It joins the two rails of a lifting mast's middle stage and takes the push of two rams; 60 a year. Measure sideways from the mast's centre and rearward from the rails' back plane.

- Rails: 60 mm wide, centred at ±326.
- Rams: rods of 50 mm with M16 threads in their ends, at ±378, 95 behind. Each pushes up with 33 kN at most.
- Chain sheaves hang below on 25 mm plates at ±229.5, from 35 to 140 behind. Each chain, at ±270, pulls down with up to 31 kN.
- A cross tie, 690 × 20 × 100 mm, is welded upright on the top face, 45 to 65 behind.
- The fixed outer mast stands close: its rails from 25 behind, beyond ±360; its legs at ±420.
- The inner stage's ties, 564 mm wide, pass 5 mm in front of the back plane.
- A proximity switch of 18 mm, its face 158 behind at −380, must see the part from 3 mm away.

Rams push up at ±378 and chains pull down further in, so the plate is bent across the mast. In the middle, the 100 mm tie on top carries most of that. The tie ends at ±345, where the plate works alone: 33 kN × 33 mm = 1.1 kN m on a section of 155 × 25 mm gives 67 MPa. S355 has ample reserve.

The 25 mm thickness also makes the rear edge tall enough for the 18 mm switch. That edge lies 155 mm behind the rails, 3 mm from the switch's face.

The outline follows the neighbours. The plate is 830 mm wide, 5 mm clear of each outer leg. Beyond ±354 it steps back, 7 mm behind the outer rails. Two lips reach forward to be welded to the middle rails. Between them, a 580 mm notch keeps the edge 40 mm from the passing ties.

It is laser-cut and has 17.5 mm holes for the rams' M16 screws.

CAD program (build123d, mm):

```python
"""Head plate. x = 0 is the mast's centre; y runs forward, and the rails' back plane lies at y = 1090 (MIDDLE_BACK). The underside is z = 0."""

from build123d import *

SIDES = (1, -1)  # right, left
HEAVY = 25
RAIL_DEEP = 180
STAGGER = 25
MAST_X = 420
MAST_Y = 1155
MIDDLE_Y = MAST_Y + STAGGER
MIDDLE_BACK = MIDDLE_Y - RAIL_DEEP / 2
HEAD_BACK = 935
RAM_AT = (378, 995)
CUT = Mode.SUBTRACT


def outline(*corners, mode=Mode.ADD):
    """A polygon in the open sketch; a corner is (u, v) or (u, v, radius)."""
    face = Face(Wire.make_polygon([c[:2] for c in corners]))
    for u, v, radius in (c for c in corners if len(c) == 3):
        face = face.fillet_2d(radius, [face.vertices().sort_by_distance((u, v, 0))[0]])
    add(face if face.normal_at().Z > 0 else -face, mode=mode)


def panel(u0, u1, v0, v1, radius=0, mode=Mode.ADD):
    """A rectangle between its edges."""
    outline(*[(u, v, radius) if radius else (u, v) for u, v in ((u0, v0), (u1, v0), (u1, v1), (u0, v1))], mode=mode)


def discs(d, *spots, mode=Mode.ADD):
    with Locations(*spots):
        Circle(d / 2, mode=mode)


def holes(d, *spots):
    discs(d, *spots, mode=CUT)


def both_sides(*corners):
    """The corners of a right half, then their mirror images."""
    return [*corners, *[(-c[0], *c[1:]) for c in reversed(corners)]]


with BuildPart() as plate:
    with BuildSketch():
        outline(*both_sides((MAST_X - 5, HEAD_BACK, 15), (MAST_X - 5, 1058), (354, 1058, 5), (354, MIDDLE_BACK)))
        panel(-290, 290, MIDDLE_BACK - 35, MIDDLE_BACK + 30, 15, CUT)
        holes(17.5, *[(s * RAM_AT[0], RAM_AT[1]) for s in SIDES])
    extrude(amount=HEAVY)

result = plate.part
```
